- Needed: 10,000 a year, for the left end of a ladder's base bar.
- Job: stand on a hard, level floor, wet or dry, without slipping or marking it.
- Bar: hollow aluminium, 102 mm deep, flat on top. It is 26 mm high over the middle 34 mm, and slopes up to 13 mm at its edges. Corners are rounded 2.6 mm.
- Datum: centre of the bar's top face. The bar is tilted 15°, rear edge low; the floor lies 49 mm below the datum.
- The bar ends 424 mm from the ladder's middle. The foot may reach 430 mm.
- The bar's rear edge has two 3.3 mm holes, 14 and 34 mm from its end, 7.5 mm below the top.
- Load: 1,610 N down in the strength test. In use the floor must also resist a sideways push of up to 0.27 of the load.
- It must stay on when the ladder is lifted.

Grip calls for rubber, and outdoor life for EPDM. The foot is moulded as one boot.

Its pocket takes 46 mm of the bar and is 0.8 mm undersize on every face, so it grips when pushed on. Two screws through the rear wall keep it there when the ladder is lifted. Walls are 4.3 mm as moulded, and the end is 6 mm thick, which fills the width allowed.

The sole is cut at 15° to the bar, so the whole of it lies flat at the working angle. Three grooves, 4 mm wide and 2.5 mm deep, run front to back and give water a way out.

Between bar and floor the rubber would be a thick lump, slow to cure. Four pockets, 14 × 9 mm, core it from the inner face. They start 6 mm above the floor, which leaves 3.5 mm over the grooves. Above the front pocket, where the bar slopes up, a lump about 23 mm thick remains, and the cure must be timed for it.

CAD program (FreeCAD, mm):

```python
"""Left foot."""

import math
import FreeCAD as App
import Part
from FreeCAD import Vector

TILT = 15  # the bar's tilt from level
BAR_HEIGHT = 49
SQUEEZE = 0.8
SCREW_HOLE = 4.5
BAR_EDGE, BAR_H = 13, 26
BAR_L = 848
BAR_D = 102
KEEL = 34
BAR_WALL = 2
OVER_FEET, FOOT_W, FOOT_WALL, FOOT_FACE, FOOT_R = 860, 52, 3.5, 19, 6
SOLE_GROOVE, SOLE_PITCH, FOOT_CORE = (4, 2.5), 11, (14, 9)
SOLE, FOOT_SCREWS, FOOT_SCREW_Z = (-42, 40), (12, 32), -7.5


def level(tool):
    """From the floor's level to the bar's frame."""
    return tool.rotated(Vector(0, 0, 0), Vector(1, 0, 0), TILT)


def profile(outline):
    """A face at x = 0 from (y, z) points."""
    points = [Vector(0, y, z) for y, z in outline]
    return Part.Face(Part.makePolygon(points + points[:1]))


def fillet_along_x(prism, radius):
    edges = [e for e in prism.Edges if e.BoundBox.XLength > 1]
    return prism.makeFillet(radius, edges)


def bar_end(length, grow):
    outline = [
        (-BAR_D / 2, 0),
        (-BAR_D / 2, -BAR_EDGE),
        (-KEEL / 2, -BAR_H),
        (KEEL / 2, -BAR_H),
        (BAR_D / 2, -BAR_EDGE),
        (BAR_D / 2, 0),
    ]
    bar = profile(outline).makeOffset2D(grow).extrude(Vector(-length, 0, 0))
    return fillet_along_x(bar, BAR_WALL + 0.6 + grow)


def foot_holes():
    return Part.makeCompound([
        Part.makeCylinder(
            SCREW_HOLE / 2, 2 * FOOT_WALL,
            Vector(-x, BAR_D / 2 - 1, FOOT_SCREW_Z), Vector(0, 1, 0),
        )
        for x in FOOT_SCREWS
    ])


def make_foot():
    """Drawn square to the bar, so the sole slopes 15° here and is level in use.

    The origin is on the middle line of the bar's top face, at the foot's inner face,
    378 mm from the ladder's middle; the foot runs outward along -X.
    """
    y, brow = BAR_D / 2 + FOOT_WALL, FOOT_WALL - FOOT_FACE
    c, s = math.cos(math.radians(TILT)), math.sin(math.radians(TILT))
    sole = [(v * c + BAR_HEIGHT * s, v * s - BAR_HEIGHT * c) for v in SOLE]
    outline = [(-y, FOOT_WALL), (-y, brow), *sole, (y, brow), (y, FOOT_WALL)]
    body = profile(outline).extrude(Vector(-FOOT_W, 0, 0))
    body = fillet_along_x(body, FOOT_R + 0.5)
    outer_edges = [e for e in body.Edges if e.BoundBox.XMax < -FOOT_W + 0.1]
    body = body.makeFillet(FOOT_R, outer_edges)

    grooves = Part.makeCompound([
        Part.makeBox(
            SOLE_GROOVE[0], 2 * BAR_D, 2 * SOLE_GROOVE[1],
            Vector(
                -FOOT_W / 2 + i * SOLE_PITCH - SOLE_GROOVE[0] / 2,
                -BAR_D,
                -BAR_HEIGHT - SOLE_GROOVE[1],
            ),
        )
        for i in (-1, 0, 1)
    ])

    core_l = FOOT_W - 2 * FOOT_R
    core = Part.makeBox(
        core_l, FOOT_CORE[0], FOOT_CORE[1],
        Vector(-core_l, -FOOT_CORE[0] / 2, -BAR_HEIGHT + FOOT_R),
    )
    core = fillet_along_x(core, 3)
    cores = Part.makeCompound([
        core.translated(Vector(0, i * (FOOT_CORE[0] + FOOT_WALL), 0))
        for i in (-1.5, -0.5, 0.5, 1.5)
    ])

    return (
        body
        .cut(bar_end(FOOT_W - (OVER_FEET - BAR_L) / 2, -SQUEEZE))
        .cut(level(grooves))
        .cut(level(cores))
        .cut(foot_holes())
    )


result = make_foot()
Part.show(result)
```
